This is one long side of a belt conveyor, 40 a year, in a rinsed food cell. Datum: the middle of the conveyor's underside, x along the belt. The side's outer face is 265 mm from the belt's middle, and a guide strip lies on its top edge at 116. Bearings with two M10 square-necked bolts 90 apart carry 20 mm shafts, 66 high: the driven one at x = 1,465, its bolts level, the other at −1,465, its bolts tilted 30°, sliding 26 inwards and 14 outwards. M8 screws hold cross spacers at x ±420 and ±1,240, 85 high. Outside, 283 from the middle, M8 screws go down to supports at x = −1,330 and ±1,030, and guard posts stand at −1,265, −1,145, 1,160 and 1,330. Each side bears about 500 N, spread out.

One folded angle does both jobs: an upright web for bearings and spacers, and a 35 mm flange turned outwards for the supports and guard posts. It is 5 mm stainless sheet, laser-cut and bent once, 3,058 mm long, so it reaches 64 mm past each shaft and holds the outer bearing bolts.

The longest free span is 2,060 mm. The 116 mm high web alone sags about 0.3 mm there under its share of the weight.

The driven end has two 11 mm square holes, which stop the bolts from turning, and a 26 mm hole for the shaft. At the other end these become slots with 40 mm of travel for tensioning the belt. The bolts are tilted there because three level slots would run into each other. The flange has seven 9 mm holes on one line.

The model, in FreeCAD:

```python
"""Product far side."""

"""side: -1 or 1; the conveyor's "drive" says which carries the gearmotor."""

import math
import FreeCAD as App
import Part
from FreeCAD import Vector

CROSS_BEAM_X = 1030
INFEED_POST_XS = (-1145, -1265)
HOOD_POST_XS = (1160, 1330)
SIDE_T = 5
SIDE_FLANGE = 35
SIDE_SCREW = 18
SIDE_END = 64
BELT_GAP = 10
RETURN_Z = 16
ROLLER_SHAFT = 20
SPACER_DROP = 31
TAKE_UP = (-14, 26)
IDLER_TILT = 30
UNIT_BOLTS = 90
INFEED_BEARER_X = -1330
PRODUCT = {"span": 2930, "belt": 500, "roller": 100, "spacers": (-1240, -420, 420, 1240), "drive": -1}
CLEAR = {3: 3.4, 4: 4.5, 5: 5.5, 6: 6.6, 8: 9, 10: 11, 12: 13.5}


def web(c):
    """From the middle to the outside of a side frame."""
    return c["belt"] / 2 + BELT_GAP + SIDE_T


def flange_screw(c):
    return web(c) + SIDE_SCREW


def axis_z(c):
    return RETURN_Z + c["roller"] / 2


def bed_z(c):
    return RETURN_Z + c["roller"]


def feet_x():
    """Where a conveyor is screwed down."""
    return [INFEED_BEARER_X, -CROSS_BEAM_X, CROSS_BEAM_X]


c = PRODUCT
side = 1

half, outside, posts = c["span"] / 2, side * web(c), (*HOOD_POST_XS, *INFEED_POST_XS)
travel = TAKE_UP[1] - TAKE_UP[0]
cut_y, cut_depth = outside - 2 * SIDE_T, 4 * SIDE_T


def angle_bar(y, u, v, t, r, length):
    """A sheet folded once: its outer corner at y, its legs to u and v."""
    a = math.copysign(t, u)
    corners = [(0, 0), (u, 0), (u, t), (a, t), (a, v), (0, v), (0, 0)]
    profile = Part.makePolygon([Vector(-length / 2, y + p, q) for p, q in corners])
    bar = Part.Face(profile).extrude(Vector(length, 0, 0))
    for p, q, radius in ((a, t, r), (0, 0, r + t)):
        fold = [e for e in bar.Edges if e.CenterOfMass.distanceToPoint(Vector(0, y + p, q)) < 0.01]
        bar = bar.makeFillet(radius, fold)
    return bar


def web_hole(x, z, radius):
    return Part.makeCylinder(radius, cut_depth, Vector(x, cut_y, z), Vector(0, 1, 0))


def web_rectangle(x, z, length, height, radius):
    """A rectangular hole with rounded corners, centred on x and z."""
    box = Part.makeBox(length, cut_depth, height, Vector(x - length / 2, cut_y, z - height / 2))
    corners = [e for e in box.Edges if e.BoundBox.YLength > cut_depth / 2]
    return box.makeFillet(radius, corners)


def web_slot(x, z, centres, height):
    """A slot with round ends, centred on x and z."""
    h, r = centres / 2, height / 2
    p1, p2 = Vector(x - h, cut_y, z - r), Vector(x + h, cut_y, z - r)
    p3, p4 = Vector(x + h, cut_y, z + r), Vector(x - h, cut_y, z + r)
    wire = Part.Wire([
        Part.LineSegment(p1, p2).toShape(),
        Part.Arc(p2, Vector(x + h + r, cut_y, z), p3).toShape(),
        Part.LineSegment(p3, p4).toShape(),
        Part.Arc(p4, Vector(x - h - r, cut_y, z), p1).toShape(),
    ])
    return Part.Face(wire).extrude(Vector(0, cut_depth, 0))


frame = angle_bar(outside - side * SIDE_T, side * SIDE_FLANGE, bed_z(c), SIDE_T, 6, 2 * (half + SIDE_END))

cuts = [web_hole(half, axis_z(c), ROLLER_SHAFT / 2 + 3)]
for dx in (-UNIT_BOLTS / 2, UNIT_BOLTS / 2):
    cuts.append(web_rectangle(half + dx, axis_z(c), CLEAR[10], CLEAR[10], 1))

idler_x = sum(TAKE_UP) / 2 - half
cuts.append(web_slot(idler_x, axis_z(c), travel, ROLLER_SHAFT + 2))
for angle in (-IDLER_TILT, 180 - IDLER_TILT):  # tilted, so that the three slots pass each other
    dx = UNIT_BOLTS / 2 * math.cos(math.radians(angle))
    dz = UNIT_BOLTS / 2 * math.sin(math.radians(angle))
    cuts.append(web_rectangle(idler_x + dx, axis_z(c) + dz, travel + CLEAR[10], CLEAR[10], 1))

for x in c["spacers"]:
    cuts.append(web_hole(x, bed_z(c) - SPACER_DROP, CLEAR[8] / 2))

for x in (*feet_x(), *posts):
    cuts.append(Part.makeCylinder(CLEAR[8] / 2, 3 * SIDE_T, Vector(x, side * flange_screw(c), -SIDE_T)))

result = frame.cut(cuts)
Part.show(result)
```
